Two upright plates form the tower of a toy arm. They are joined at the foot, and this part keeps them parallel near the top.

Datum: the tower's middle plane, and the height at which this part crosses it.

- The plates are 3 mm thick, their middles 21.5 mm to each side. Each has a level slot, 3.2 mm wide and open to the rear, whose seat is about 3.7 mm in from the edge.
- Pivot axles cross the tower 14.5 mm below and 13.5 mm above. Rubber rings on them push each plate inward with 10 N in all.
- Outside the plates, moving links have round ends of 9.5 mm radius about those axles. This part must pass between them. The links lead forward from the axles, which lie 5 mm ahead of the slots' seats. The lower links swing up to 50° above level, and their top edges then slope up past this part's front edge.
- A soft tube hangs 18 mm behind the slots' seats.
- 20,000 a year, fitted by a child from behind.

Both plates are slotted from the rear, so a flat piece with matching slots in its front edge locks across them like an egg-box divider. Plywood of 3 mm fills the plates' slots. It also passes between the links' ends with 3.5 mm free below and 2.5 mm above. With the boom fully up, the lower links' top edges come within 0.7 mm of its front edge.

The slots are 3.2 mm wide, at 21.5 mm to each side, and 3.9 mm deep for a lap of 3.5 mm. Their side walls hold the spacing against the 10 N, and glue holds the piece in.

The front edge is straight, 62 mm long, so about 8 mm remains outside each slot. The rear edge is an arc that rises to 16 mm in the middle. It leaves more than 4 mm of wood behind each slot and ends short of the tube. The piece is routed, with slot corners of 0.8 mm radius.

The model, in FreeCAD:

```python
"""Tower brace. x runs across from the tower's middle plane, y rearward from the front edge, z up from the underside, 1.5 mm below the datum."""

import FreeCAD as App
import Part
from FreeCAD import Vector

PLY = 3
SLOT = 3.2  # glued slot for one sheet
INSIDE_R, CORNER_ROOM = 0.8, 0.4  # a slot's corners are routed round, not die-cut square, and it runs on past what it takes
TOWER_X = 21.5  # middle of each plate
BRACE_SPAN = 62
BRACE_RISE = 16
BRACE_LAP = 3.5


def notch(width=SLOT, length=30):
    """An open slot along +x; what it takes stops at the origin."""
    shape = Part.makeBox(length, width, PLY, Vector(-CORNER_ROOM, -width / 2, 0))
    corners = [e for e in shape.Edges if abs(e.CenterOfMass.z - PLY / 2) < 1e-6]
    return shape.makeFillet(INSIDE_R, corners)


def at(x, y, angle=0):
    return App.Placement(Vector(x, y, 0), App.Rotation(Vector(0, 0, 1), angle))


left = Vector(-BRACE_SPAN / 2, 0, 0)
right = Vector(BRACE_SPAN / 2, 0, 0)
outline = Part.Wire([
    Part.Arc(right, Vector(0, BRACE_RISE, 0), left).toShape(),
    Part.LineSegment(left, right).toShape(),
])
brace = Part.Face(outline).extrude(Vector(0, 0, PLY))
for place in (at(-TOWER_X, BRACE_LAP, -90), at(TOWER_X, BRACE_LAP, -90)):
    brace = brace.cut(notch().transformed(place.toMatrix()))

result = brace
Part.show(result)
```
